- This pocket keeps the end of the index finger against a cloth strip that bends it, in a glove for hand training.
- The strip is 28 mm wide with a fully round end. Its tip is the datum, and the pocket is joined to it round the edge.
- The finger is about 17 mm wide. Its joints lie 36.5 and 66.5 mm from the datum, and the pocket should take in both.
- In the open hand the fingertip lies 17 mm from the datum; in a fist it moves 13 mm nearer.
- If the finger resists, the strip slides up to 14 mm outward along it. The end joint must stay inside.
- Opening the hand pulls the fingertip away from the strip with about 2 N.
- Some skin between the two joints stays bare on the gripping side.
- It touches damp skin and is wiped clean.
- 60,000 a year.

The pocket has to give with the finger and have no seam where the fingertip presses. I stretch 1.5 mm faced neoprene over a heated block and trim it, so the dome is one piece.

It is 71 mm long, which puts the mouth 4.5 mm past the farther joint. When the strip slides by 14 mm, the mouth is still 20 mm behind the end joint. Inside, the pocket ends 3.5 mm from the datum, but only right at the strip. The nose slopes, so 5 mm off the strip it ends 10 mm from the datum. In a fist the fingertip comes to 4 mm, and pushes the cloth out there by about 6 mm. From the opening to the tip the cloth is some 50 mm long, so it must stretch by about 12% lengthwise, which faced neoprene does easily.

A flat margin 2 mm wide runs round the sides and the tip for the seam, and matches the strip's 28 mm. That leaves 21 mm inside for the finger. The dome is 14 mm high at the mouth and slopes down to the tip.

A half-moon opening, 10 mm wide and 5.5 mm long, bares the skin between the joints. Its straight edge lies 14 mm from the mouth, so a closed band of cloth holds the finger there. The cloth turns up slightly round it.

The part in CadQuery (millimetres):

```python
"""Index cap."""

import math
import cadquery as cq

CLOTH_T = 1.5
STRIP_W = 28
CAP_CONTOURS = (0, 14, 28, 42, 55, 66, 75, 82, 86)  # degrees up the section
CAP_MARGIN = 2
OPENING_W, OPENING_L = 10, 5.5
LENGTH, WIDTH, HEIGHT = 71, STRIP_W, 14
FULLNESS, OPENING, SLOPE, LEAN = 2.8, 14, 0.55, 0.7


def tongue(end, width, past=0, z=0):
    """A digit's outline, x toward its round tip at end."""
    half = width / 2
    return (
        cq.Workplane("XY", origin=(0, 0, z))
        .moveTo(-past, -half)
        .lineTo(end - half, -half)
        .threePointArc((end, 0), (end - half, half))
        .lineTo(-past, half)
        .close()
    )


def cap_body(inset, past=0):
    """The pocket for a digit, lofted through its contours: mouth at x = 0, rim on z = 0."""
    half = WIDTH / 2 - CAP_MARGIN - inset
    height = HEIGHT - inset
    tip = LENGTH - CAP_MARGIN - inset * max(LEAN, 1)
    contours = []
    for angle in map(math.radians, CAP_CONTOURS):
        z = height * math.sin(angle)
        w = half * (1 - math.sin(angle) ** FULLNESS) ** (1 / FULLNESS)
        nose = tip - SLOPE * LENGTH * (1 - math.cos(angle)) - LEAN * z
        contours.append(tongue(nose, 2 * w, past, z).val())
    return cq.Workplane(obj=cq.Solid.makeLoft(contours))


def cap_opening(z, grow=0):
    """Half an ellipse, its two corners rounded by arcs tangent to the flat and the ellipse."""
    a, b, r = OPENING_L + grow, OPENING_W / 2 + grow, 1.2 + grow
    cx = r - grow  # centre of the corner arcs
    t = math.pi / 2  # ellipse parameter where the corner arc ends
    for _ in range(50):
        h = math.hypot(b * math.cos(t), a * math.sin(t))
        t = math.acos(cx / (a - r * b / h))
    h = math.hypot(b * math.cos(t), a * math.sin(t))
    px, py = a * math.cos(t), b * math.sin(t)
    cy = py - r * a * math.sin(t) / h
    middle = (math.pi + math.atan2(a * math.sin(t), b * math.cos(t))) / 2
    mx, my = cx + r * math.cos(middle), cy + r * math.sin(middle)
    return (
        cq.Workplane("XY", origin=(OPENING, 0, z))
        .moveTo(-grow, cy)
        .lineTo(-grow, -cy)
        .threePointArc((mx, -my), (px, -py))
        .ellipseArc(a, b, -math.degrees(t), 0)
        .ellipseArc(a, b, 0, math.degrees(t))
        .threePointArc((mx, my), (-grow, cy))
        .close()
    )


pocket = (
    cap_body(0)
    .union(tongue(LENGTH, WIDTH).extrude(CLOTH_T))
    # the cloth turns up a little round the opening
    .union(cap_opening(HEIGHT, 1).extrude(-CLOTH_T))
    .cut(cap_opening(HEIGHT + 1).extrude(-HEIGHT / 2))
    .cut(cap_body(CLOTH_T, past=1))
)

result = pocket
```
